- Closes the underside of a foam glider wing below its spar, and holds the spar up in its bed.
- Recess in the wing's flat sole: 380 × 36 mm, 8 mm deep, corners of 6 mm, walls with 2° of draft.
- Spar: 8 mm tube along the middle of the recess, its axis 10 mm above the sole. It starts at the wing's root, 14 mm before the recess, and ends 14 mm short of the recess's outer end.
- The spar must slide in lengthwise after the cover is in place, and bear only near its ends.
- The wing's lift reaches the spar through this part: up to 12 N at the outer bearing.
- The outside lies in the airstream. One pattern should serve left and right wings.
- 40,000 a year.

This piece fills a recess in foam, so I mould it in the same bead foam: it glues well and adds little mass. It is 379.7 × 35.7 × 8 mm with 2° of draft, about 0.1 mm clear all round, and lies flush with the sole.

The spar's lowest line is 6 mm above the sole, so the inner face has a round groove 2 mm deep. Over the middle 300 mm the groove's radius grows from 4 to 4.15 mm, and the tube slides there without rubbing. At the outer end the tube bears on about 26 mm of groove, 6.9 mm wide: 12 / (26 × 6.9) = 0.07 MPa, a light load for this foam.

The groove runs through to both ends and is the same from either, so one mould serves both wings.

The model, in CadQuery:

```python
"""Spar cover. The origin is the middle of its outside, level with the wing's sole; x runs along the spar, z up into the wing.
COVER_X0 and COVER_X1 count from the wing's root; of SOLE_Z and SPAR_Z only the difference matters here."""

import cadquery as cq

FOAM_DRAFT = 2  # degrees, of the cover's walls
SOLE_Z = 68
SPAR_D = 8
SPAR_Z = 78
SPAR_PLAY, SPAR_RELIEF = 0.3, 300  # the spar bears near both ends of the cover, and has play over this length between, so that it slides in
COVER_W, COVER_T, COVER_X0, COVER_X1 = 36, 8, 14, 394


def spar_bed(x0, x1):
    """The room for the spar from x0 to x1, about the middle of its cover."""
    r, wide, half = SPAR_D / 2, (SPAR_D + SPAR_PLAY) / 2, SPAR_RELIEF / 2
    return (
        cq.Workplane("XY")
        .polyline([(x0, 0), (x0, r), (-half, r), (5 - half, wide), (half - 5, wide), (half, r), (x1, r), (x1, 0)])
        .close()
        .revolve(360, (0, 0, 0), (1, 0, 0))
    )


length = COVER_X1 - COVER_X0 - 0.3
cover = (
    cq.Workplane("XY")
    .placeSketch(cq.Sketch().rect(length, COVER_W - 0.3).vertices().fillet(6))
    .extrude(COVER_T, taper=FOAM_DRAFT)
    .cut(spar_bed(-length / 2, length / 2).translate((0, 0, SPAR_Z - SOLE_Z)))
)

result = cover
```
